- Holds a drone's flight controller on soft dampers, so that motor vibration does not reach its sensors.
- Datum: tray centre, upper face.
- Flight controller: 46 × 76 × 20, 75 g, standing on the tray; M3 threads 4.6 deep in its underside at (±17, ±30).
- Dampers: four silicone posts, Ø10 and 10 high, with M3 threads, at (±31, ±31); they stand on the deck below.
- Plugs enter all four sides of the controller, 12 above the tray.
- Tall standoffs at x ±86 limit the width.
- Dry, inside the body. 60 a year.

The dampers stand wider than the controller's feet, so something flat has to bridge the two patterns. A 2 mm phenolic sheet does it: stiff enough for 75 g, insulating, and routed in one pass with all its holes.

The tray is 76 mm square. That matches the controller's length and leaves 5.3 mm of sheet outside each damper hole. The corners are rounded to 6 mm so that they do not chafe the leads.

All eight holes are 3.4 mm, for M3. The damper screws go in from above, 8 mm outside the controller's flanks, where a key still reaches them with the unit in place. The controller's own screws come from below, where the 10 mm dampers leave room for their heads. With 2 mm of sheet, an M3 × 6 screw enters the controller by 4 mm and stops short of the thread's end.

CAD program (CadQuery, mm):

```python
"""Autopilot tray. z = 0 is its underside; the brief's datum, the upper face, is at z = 2."""

import cadquery as cq

CLEAR = {3: 3.4, 4: 4.5, 5: 5.5}
TRAY_T = 2
DAMPER_POINTS = [(x, y) for x in (-31, 31) for y in (-31, 31)]
PILOT_TRAY = (76, 76)
AUTOPILOT_SCREWS = [(x, y) for x in (-17, 17) for y in (-30, 30)]
PILOT_TRAY_HOLES = {CLEAR[3]: DAMPER_POINTS + AUTOPILOT_SCREWS}


def pierce(plate, holes):
    for d, points in holes.items():
        plate = plate.cut(
            cq.Workplane("XY").pushPoints(points).circle(d / 2).extrude(TRAY_T)
        )
    return plate


size = PILOT_TRAY
holes = PILOT_TRAY_HOLES

plate = cq.Workplane("XY").rect(*size).extrude(TRAY_T).edges("|Z").fillet(6)
plate = pierce(plate, holes)

result = plate
```
